- The side wall with the door opening in a robot station's control cabinet. Lengths run back from the front partition, heights from the floor.
- Foot: on a deck at 120, held by two M6 screws from below, 280 and 540 back and 17 mm in from the outer face.
- Top: the roof's side ends at 991 as far as 370 back. From there a console slopes down at 30°, its underside starting at 1,013.
- Rear: a rounded back panel begins at 685.
- Door: flush, with 2 mm of gap all round. Hinges sit behind the wall, 20 back, at heights 290 and 700. A stop bar 25 wide goes behind the opposite edge, and drip bars of the same width go behind the gap over the door, level and sloped.
- A controller 466 wide and 242 high must come out through the opening.
- Indoors, drips; hands reach in. 200 a year.

Service decides the opening, so I make it as large as the frame round it allows. It is 625 mm wide and 828 mm high at the front, and its upper edge drops at 30° parallel to the console. Strips of 30 mm remain in front, behind and below. The front strip takes the hinges and the rear one half of the stop bar.

The wall is 1.5 mm DC01, laser cut, with one bend: a 30 mm foot flange turned inward. It stiffens the lower strip and holds two clinch nuts, so the deck screws need no spanner inside. The upper edge is cut to meet roof and console for welding.

Corners of the opening are R4. Its outer and inner edges both get a 0.4 mm break all round before powder coating, since hands pass them and paint thins on a sharp edge. With only the outer one broken, the inner one could cut a hand that is drawn back out.

CAD program (FreeCAD, mm):

```python
"""Door side. The front partition is at x = 140, the floor at z = 0, and the wall's outer face at y = 195."""

import math
import FreeCAD as App
import Part
from FreeCAD import Vector

TOP = 1015  # cabinet roof above the floor
CLINCH_HOLE = 8.7
EDGE_BREAK = 0.4  # ground onto the cut edges that a hand meets, before coating; small pieces are tumbled
DECK = 120
HALF = 195
REAR = 870
CABINET_SCREWS = (420, 680)
FLANGE_Y = 178
SPLIT = 140
BREAK = 510
SLOPE = 30
T = 1.5
ROOF_LEG = 24
FOOT_FLANGE = 30
CORNER_R = 45
CONSOLE_T = 2
DOOR_X0 = 170
DOOR_X1 = 795
DOOR_Z0 = 150
DOOR_Z1 = 978
DOOR_BREAK = 522


def outline(corners, y):
    """A face through the (x, z) corners, at the given y."""
    points = [Vector(x, y, z) for x, z in corners]
    return Part.Face(Part.makePolygon(points + points[:1]))


def folded(x):
    """The section of the bent sheet at x: the wall and its foot flange."""
    y0, z0 = -HALF, DECK
    y1, z1 = FOOT_FLANGE - HALF, TOP
    yc, zc = y0 + 2 * T, z0 + 2 * T  # centre of the bend
    s = math.sqrt(0.5)

    def line(a, b):
        return Part.LineSegment(Vector(x, *a), Vector(x, *b)).toShape()

    def bend(r, a, b):
        return Part.Arc(Vector(x, *a), Vector(x, yc - r * s, zc - r * s), Vector(x, *b)).toShape()

    return Part.Face(Part.Wire([
        line((y0, z1), (y0, zc)),
        bend(2 * T, (y0, zc), (yc, z0)),
        line((yc, z0), (y1, z0)),
        line((y1, z0), (y1, z0 + T)),
        line((y1, z0 + T), (yc, z0 + T)),
        bend(T, (yc, z0 + T), (y0 + T, zc)),
        line((y0 + T, zc), (y0 + T, z1)),
        line((y0 + T, z1), (y0, z1)),
    ]))


def under_console(x):
    """Height of the console's underside."""
    return TOP - (x - BREAK) * math.tan(math.radians(SLOPE)) - CONSOLE_T / math.cos(math.radians(SLOPE))


def wall(corners):
    """The side wall at -y, with its foot flange."""
    sheet = folded(corners[0][0]).extrude(Vector(corners[1][0] - corners[0][0], 0, 0))
    return sheet.common(outline(corners, 0).extrude(Vector(0, -(HALF + 1), 0)))


def side_corners():
    x = REAR - CORNER_R
    return [(SPLIT, DECK), (x, DECK), (x, under_console(x)), (BREAK, under_console(BREAK)), (BREAK, TOP - ROOF_LEG), (SPLIT, TOP - ROOF_LEG)]


def door_opening():
    drop = (DOOR_X1 - DOOR_BREAK) * math.tan(math.radians(SLOPE))
    corners = [(DOOR_X0, DOOR_Z0), (DOOR_X1, DOOR_Z0), (DOOR_X1, DOOR_Z1 - drop), (DOOR_BREAK, DOOR_Z1), (DOOR_X0, DOOR_Z1)]
    block = outline(corners, HALF + 1).extrude(Vector(0, -(T + 2), 0))
    return block.makeFillet(4, [e for e in block.Edges if e.BoundBox.YLength > T])


def make_cabinet_side():
    side = wall(side_corners())
    for x in CABINET_SCREWS:
        side = side.cut(Part.makeCylinder(CLINCH_HOLE / 2, 3 * T, Vector(x, -FLANGE_Y, DECK - T)))
    return side


def door_rims(piece):
    """The edges of the door opening on both faces of the sheet."""
    rims = []
    for e in piece.Edges:
        b = e.BoundBox
        if (b.YLength < 0.1
                and b.XMin > DOOR_X0 - 1 and b.XMax < DOOR_X1 + 1
                and b.ZMin > DOOR_Z0 - 1 and b.ZMax < DOOR_Z1 + 1):
            rims.append(e)
    return rims


side = make_cabinet_side().mirror(Vector(0, 0, 0), Vector(0, 1, 0))
side = side.cut(door_opening()).removeSplitter()
# a hand meets the inner edge on its way back out
side = side.makeChamfer(EDGE_BREAK, door_rims(side))

result = side
Part.show(result)
```
